- Latches a quadcopter's battery pack; a push inward frees it, and the pack must click in unaided.
- Datum: craft axis, y toward the tail, z from the key's middle plane.
- Body: opening 9.9 x 3.7 mm, skin at y 28.1.
- Guide channel: 12.8 mm wide at its narrowest; outward stop at y 25.3.
- Pack's tongue: comes down at y 22.0 to 23.3, 6.4 mm wide; its eye is 3.6 mm wide, z −0.6 to +1.8.
- Spring: 2.6 mm across, 2.1 N/mm, 6.3 mm free, standing on y 16.5; wanted 4.8 mm long at rest.
- Plate below, z −2.3 to −1.8: two slots 2.2 mm wide at x ±5, ends centred on y 21.2 and 22.7, to limit travel to 1.5 mm.
- Force: 3.2 N at rest, 6.3 N pressed.
- 200,000 a year.

Button, slider and bolt move together, so they are one piece. Acetal slides on plastic and steel without grease and moulds crisply at this size.

The slider is 12.6 mm wide and 3.4 mm thick. The tongue drops through a slot of 7.0 x 3.4 mm, long enough for the tongue's thickness plus 1.5 mm of travel. From the slot's inner bar a bolt 2.6 mm wide points toward the tail and reaches about 1 mm into the eye. Pressed in, it clears the tongue by 0.5 mm. Its upper side is a ramp of about 50°, so the tongue pushes the key aside as the pack shuts. Its underside is flat and holds.

The button stands 1.3 mm proud, with edges rounded by 0.5 mm. A shallow pocket in the bar seats the spring. Two 2 mm pins below run in the plate's slots and stop the key at full travel, before the spring is crushed.

The model, in CadQuery:

```python
"""Release key. Key and catch in one; its middle plane is z = 0."""

import cadquery as cq

LATCH_W, LATCH_Y, LATCH_T, LATCH_EYE, LATCH_PLAY = 6.4, 22.0, 1.3, (3.6, 23.6, 26.0), 0.2
BOLT_W = 2.6
CATCH_W, CATCH_H, CATCH_Z, CATCH_FACE_R = 9.6, 3.4, 24.2, 29.4
SLIDER_W, SLIDER_Y, SLIDER_STOP_Y, CATCH_BITE, CATCH_TRAVEL = 12.6, 20.9, 25.3, 1.0, 1.5
CATCH_PIN_AT, CATCH_PIN_D = (5.0, 22.6), 2.0
SPRING_D = 2.6
SPRING_Y = 16.5
SPRING_L = 4.8
RETAINER_T = 0.5

bar_y, bolt_z = LATCH_Y - 0.1, LATCH_EYE[1] + LATCH_PLAY - CATCH_Z
key = (
    cq.Workplane("XZ", origin=(0, SLIDER_STOP_Y - 1, 0))
    .slot2D(CATCH_W, CATCH_H)
    .extrude(-6)
    .intersect(cq.Workplane("XY").circle(CATCH_FACE_R).extrude(CATCH_H, both=True))
    .faces(">Y")
    .edges()
    .fillet(0.5)
)

# slider, slot for the pack's tongue, bolt with its ramp, spring seat and stop pins
slider = cq.Workplane("XY", origin=(0, (SLIDER_Y + SLIDER_STOP_Y) / 2, 0)).box(
    SLIDER_W, SLIDER_STOP_Y - SLIDER_Y, CATCH_H
)
slot = cq.Workplane("XY", origin=(0, bar_y, 0)).box(
    LATCH_W + 0.6, LATCH_T + CATCH_TRAVEL + 0.6, CATCH_H, centered=(True, False, True)
)
bolt = (
    cq.Workplane("YZ")
    .polyline([
        (bar_y, bolt_z),
        (LATCH_Y + CATCH_BITE, bolt_z),
        (LATCH_Y + CATCH_BITE, bolt_z + 0.6),
        (bar_y, bolt_z + 1.9),
    ])
    .close()
    .extrude(BOLT_W / 2, both=True)
)
spring_seat = cq.Workplane(
    "XY", origin=(0, SPRING_Y + SPRING_L - 1, SPRING_D / 2 + 0.05 - CATCH_H)
).box(SPRING_D + 0.2, 1, CATCH_H, centered=(True, False, False))
pins = (
    cq.Workplane("XY", origin=(0, 0, -CATCH_H / 2))
    .pushPoints([(side * CATCH_PIN_AT[0], CATCH_PIN_AT[1]) for side in (1, -1)])
    .circle(CATCH_PIN_D / 2)
    .extrude(-(RETAINER_T + 0.3))
)

result = key.union(slider).cut(slot).union(bolt).cut(spring_seat).union(pins)
```
